A drain hose under a kitchen chiller drips into a tray that staff empty by hand. It must hold at least 2 litres; 1,500 trays a year.

Datum: middle of the channel floor that it slides on, at the rear stop; distances forward, right and up, in mm.

- The channel is 244.4 wide and 26.4 high inside, and 452 long. Lips cover 15 along each upper edge.
- The rear stop is a tab 100 wide and 12 high.
- The hose, 21 across, ends 154 forward, 80 right and 32 up.
- The tray comes out at the front. The user reaches under the cabinet, whose front is 157 ahead of the channel's mouth.
- A cross rail above the mouth leaves 27 over the channel floor. The kitchen floor is 22 below the channel floor.
- Full, it must slide without tipping while still partly held.
- Warm water, food acids, cleaners, dishwashing.

Two litres in a space 26 mm high calls for a wide, shallow tray. Mine is 450 x 240 x 25 mm. Inside it measures about 448 x 238 mm, and 22.2 mm up to the lowest points of its rim, at the front corners: 2.4 litres.

The width leaves 2.2 mm a side in the channel. The height leaves 1.4 mm under the lips, so they catch the rear rim when the tray is drawn out full, and it can't tip.

The front wall runs on as a pull, 38 mm forward, with its edge turned down 11 mm. Fingers hook behind it from below. It is no higher than the tray, so it passes under the cross rail, and it needs no separate handle.

I use 0.8 mm stainless 304 for the dishwasher and food acids. The blank is laser cut and folded, and its four corners are closed by welding so that it holds water. Welding the corners of a folded blank avoids a press tool. The tray is passivated afterwards.

The lip and the rim end in cut edges 0.8 mm thick, which left raw can cut the fingers that pull and wash the tray. So all edges of the blank are deburred and rounded to about 0.3 mm on both faces before it is folded, and the lip's two free corners are cut to a radius of 3 mm. The welded corners are ground smooth, rim included, before the tray is passivated.

The model, in FreeCAD:

```python
"""Drip tray. Its front wall runs on as a pull with a lip.

X points forward, Y right and Z up. The origin is the middle of the tray's underside, 225 forward of the brief's datum.
"""

import FreeCAD as App
import Part
from FreeCAD import Vector

SKIN = 0.8  # all cut edges are deburred and rounded to about 0.3 on both faces
RELIEF = 2
TRAY = (450, 240, 25)
TRAY_PULL = (38, 11)
LIP_CORNER = 3  # radius of the lip's free corners

TOL = 0.01


def block(x, y, z, size):
    """A box that stands on z, centred on x and y."""
    return Part.makeBox(*size, Vector(x - size[0] / 2, y - size[1] / 2, z))


def round_bottom(box, radius):
    """Round the two lower edges that run along Y."""
    bottom = box.BoundBox.ZMin
    edges = [e for e in box.Edges if e.BoundBox.ZMax < bottom + TOL and e.BoundBox.XLength < TOL]
    return box.makeFillet(radius, edges)


def channel(width, height, length):
    """Sheet folded to a U that is open at the top and runs along Y; the inside radius of its bends is the skin."""
    hollow = round_bottom(block(0, 0, SKIN, (width - 2 * SKIN, length, height)), SKIN)
    return round_bottom(block(0, 0, 0, (width, length, height)), 2 * SKIN).cut(hollow)


(w, d, h), (pull, lip) = TRAY, TRAY_PULL

# the pull is a channel upside down, with the top of the front wall as one leg
grip = channel(pull + 2 * SKIN, lip, d - 4 * SKIN)
grip = grip.rotated(Vector(0, 0, 0), Vector(0, 1, 0), 180).translated(Vector(w / 2 + pull / 2, 0, h))
corners = [
    e
    for e in grip.Edges
    if e.BoundBox.ZMax < h - lip + TOL and e.BoundBox.YLength < TOL and e.BoundBox.XMin > w / 2 + pull - TOL
]
grip = grip.makeFillet(LIP_CORNER, corners)

sides = channel(d, h, w - 4 * SKIN).rotated(Vector(0, 0, 0), Vector(0, 0, 1), 90)

tray = channel(w, h, d - 4 * SKIN).cut(block(w / 2, 0, h - lip, (4 * SKIN, d, 2 * lip)))

walls = []
for s, top in ((-1, h), (1, h - RELIEF)):  # the corners are closed for welding
    walls.append(block(s * (w - SKIN) / 2, 0, RELIEF, (SKIN, d, top - RELIEF)))
    walls.append(block(0, s * (d - SKIN) / 2, RELIEF, (w - 2 * (SKIN + 0.3), SKIN, h - RELIEF)))

result = tray.multiFuse([grip, sides] + walls).removeSplitter()
Part.show(result)
```
